A vacuum gripper's ejector hangs under a removable hatch of 190 x 72 mm, and the 1 mm gap under that hatch must be sealed against 50 kPa of vacuum, both to the gripper's lid, which has an opening of 167 x 42 mm, and to the ejector's flat top of 165 x 40 mm. From the hatch's middle, three 17 mm ports lie on its long axis at -55, -30 and 50 mm, four M4 screws into the lid's posts at ±75 and ±28 mm, and four into the ejector at ±74 and ±12 mm. Technicians open it to clean a filter, in card dust, and 200 are needed a year.

One sheet does both sealing jobs. A frame round the lid's opening alone would leave the ports and the ejector's screw holes open to the vacuum chamber, so the gasket covers the hatch's whole underside and is cut only where a port or screw passes.

Closed-cell foam of 1.5 mm is squeezed to 1 mm, by a third; open cells would let air through. It follows thin laser-cut plates that aren't quite flat, at a force that M4 screws give easily, and it recovers when the hatch is opened for cleaning. No stop sets the 1 mm, and screws pulled tight would crush the foam for good. Each is turned only until the gap beside it is 1 mm, about 0.7 of a turn after the foam is touched.

The outline equals the hatch, 190 x 72 mm with 5 mm corners, so a badly placed gasket shows at once. It overlaps the lid by 11.5 mm at the ends and 15 mm along the sides. Between the two close ports 8 mm of foam remain. The eight screw holes are 4.5 mm. A laser cuts it from sheet, so no die is needed.

CAD program (FreeCAD, mm):

```python
"""Ejector gasket."""

import FreeCAD as App
import Part
from FreeCAD import Vector

FOAM_T = 1.5
SPAN_X = 150
SPAN_Y = 75
HATCH_SCREW_X = 28
HATCH_POSTS = [(x - SPAN_X, y) for x in (-HATCH_SCREW_X, HATCH_SCREW_X) for y in (-SPAN_Y, SPAN_Y)]
HATCH = (190, 72, 5)
HATCH_AT = App.Placement(Vector(-SPAN_X, 0, 0), App.Rotation(Vector(0, 0, 1), -90))
INLET_X = -30
PLUG_X = -55
EXHAUST_X = 50
PORT_D = 17
EJECTOR_SCREWS = [(x, y) for x in (-74, 74) for y in (-12, 12)]
CLEAR = {3: 3.4, 4: 4.5, 5: 5.5, 6: 6.6, 8: 9, 10: 11, 12: 13.5}
DOWN = Vector(0, 0, -1)


def drill(shape, places, d, depth):
    return shape.cut([Part.makeCylinder(d / 2, depth, p, DOWN) for p in places])


def at_height(spots, z):
    return [Vector(x, y, z) for x, y in spots]


def hatch_screws(z):
    return [HATCH_AT.inverse().multVec(p) for p in at_height(HATCH_POSTS, z)]


def hatch_blank(t):
    length, width, radius = HATCH
    blank = Part.makeBox(length, width, t, Vector(-length / 2, -width / 2, 0))
    corners = [e for e in blank.Edges if e.BoundBox.ZLength > t / 2]
    blank = blank.makeFillet(radius, corners)
    return drill(blank, [Vector(x, 0, t) for x in (INLET_X, PLUG_X, EXHAUST_X)], PORT_D, t)


# it seals the hatch on the lid, and shuts the ejector's ports and screws off from the chamber
gasket = hatch_blank(FOAM_T)
gasket = drill(gasket, hatch_screws(FOAM_T) + at_height(EJECTOR_SCREWS, FOAM_T), CLEAR[4], FOAM_T)

result = gasket
Part.show(result)
```
